Swept from their holder, hot brass cases fall through an opening in a deck and must leave the machine at its left. Design what carries them there. Datum: x from the side plates' left edge, z from the foot, d forward from the rear plate's inner face.

- Cases: 45 to 69 mm long, up to 15 mm across, 25 g.
- Opening: underside at z = 172.5, from x = 86 rightwards, d = 0 to 24.5.
- Slide: under the opening, it leads the cases down to the left at 45 degrees. Its lower edge lies at x = 103, z = 142, d = 2 to 43.
- Fixing: M3 screws through the acrylic rear plate at (x, z) = (21.9, 65.0) and (83.5, 98.4).
- Hot necks should stay away from that plate.
- A motor fills x = 57 to 99 up to z = 80, from d = 33 forwards. A sensor lead runs at d = 57.
- Cases must be released beyond x = 0.
- 800 a year.

Hot necks rule out plastic, so the chute is folded from 1.5 mm aluminium 5052-H32, laser-cut and tumbled to take off the burrs.

It falls at 28.5 degrees, or 27 along its front wall. There 0.45 of a case's weight drives it and 1.05 presses on floor and wall, so it keeps sliding up to a friction of 0.43; dirtier brass could stay, which needs a test. The floor also leans 10 degrees towards a front wall, so cases run along that wall and not along the acrylic.

The head's floor is 42.6 mm wide and reaches about 45 mm forward of the plate, well past the opening's 24.5 mm and just past the slide's 43 mm, because cases fall at odd angles. The front wall leans outwards, so its rim reaches 54 mm, 3 mm short of the sensor lead. The floor narrows to 16 mm at the exit, 1 mm more than the largest head, and has no wall on its rear side there. The exit lies 33 mm outside the plates' edge.

A flange 100 mm long hangs down along the rear plate, with two 3.6 mm holes for the screws.

The part in CadQuery (millimetres):

```python
"""Chute."""

from math import cos, dist, radians, sin
import cadquery as cq

SHEET = 1.5
GAP = 67  # between the side plates
INNER = GAP / 2
M3_LOOSE = 3.6
CHUTE_AT = (-33.2, 9, 45)
CHUTE_CANT = 10
CHUTE_L = 148
CHUTE_WALL = 17
CHUTE_FLANGE, CHUTE_SCREWS, CHUTE_SCREW_DROP, CHUTE_MOUTH_W = (48, 17), (58, 128), 11, 16
CHUTE_FLARE = 21  # so much further forward than the exit, its head spans the slide's width
CHUTE_W = (INNER - CHUTE_AT[1] - 2 * SHEET - SHEET * sin(radians(CHUTE_CANT))) / cos(radians(CHUTE_CANT))


def outline(corners):
    """A face through corners (x, y) or (x, y, radius), looking up."""
    points = [c[:2] for c in corners]
    sketch = cq.Sketch().polygon(points + points[:1])
    for x, y, *radius in corners:
        if radius:
            sketch = sketch.vertices(cq.selectors.NearestToPointSelector((x, y, 0))).fillet(radius[0]).reset()
    return sketch


def flange(plane, corners, thickness=SHEET):
    return cq.Workplane(plane).placeSketch(outline(corners)).extrude(thickness)


def fold(plane, start, end, angle, thickness=SHEET):
    """Makes a bend, one thickness in radius, to the left of the edge start-end, and gives it with the plane of the next flange."""
    a, b = plane.toWorldCoords(start), plane.toWorldCoords(end)
    along = (b - a).normalized()
    centre = 2 * thickness if angle > 0 else -thickness  # height of the bend's axis
    bend = (
        cq.Workplane(cq.Plane(a, along, along.cross(plane.zDir)))
        .rect((b - a).Length, thickness, centered=False)
        .revolve(abs(angle), (0, centre), (1 if angle > 0 else -1, centre))
    )
    edge = cq.Plane(a, along, plane.zDir)
    turn = radians(angle)
    origin = edge.toWorldCoords((0, centre * sin(turn), centre * (1 - cos(turn))))
    return bend, cq.Plane(origin, along, plane.zDir).rotated((angle, 0, 0))


def drill(plane, points, diameter, depth=SHEET):
    """Holes from the plane along its z."""
    return cq.Workplane(plane).pushPoints(points).circle(diameter / 2).extrude(depth)


def make_chute():
    """Its floor leans to the front wall, which keeps the hot neck away from the rear plate.

    x runs up the slope, y across the floor to the rear, z off the floor. The origin is the exit's front corner, on the floor's underside;
    in the machine it lies at x = -33.2, z = 45, d = 24.5, with the floor sloped 28.5 degrees and leant 10.
    """
    (start, length), head = CHUTE_FLANGE, (CHUTE_L, -CHUTE_FLARE)
    wall_l = dist(head, (0, 0))
    floor = cq.Plane.XY()
    part = flange(floor, [(0, 0), head, (CHUTE_L, CHUTE_W), (start, CHUTE_W), (start - 6, CHUTE_MOUTH_W, 3), (0, CHUTE_MOUTH_W, 1)])
    bend, wall = fold(floor, head, (0, 0), 90 - CHUTE_CANT)
    part = part.union(bend)
    part = part.union(flange(wall, [(0, 0), (wall_l, 0), (wall_l, CHUTE_WALL, 1), (0, CHUTE_WALL, 1)]))
    bend, hanger = fold(floor, (start, CHUTE_W), (CHUTE_L, CHUTE_W), -90 - CHUTE_CANT)
    part = part.union(bend)
    part = part.union(flange(hanger, [(0, 0), (CHUTE_L - start, 0), (CHUTE_L - start, length, 2), (0, length, 2)]))
    return part.cut(drill(hanger, [(x - start, CHUTE_SCREW_DROP) for x in CHUTE_SCREWS], M3_LOOSE))


result = make_chute()
```
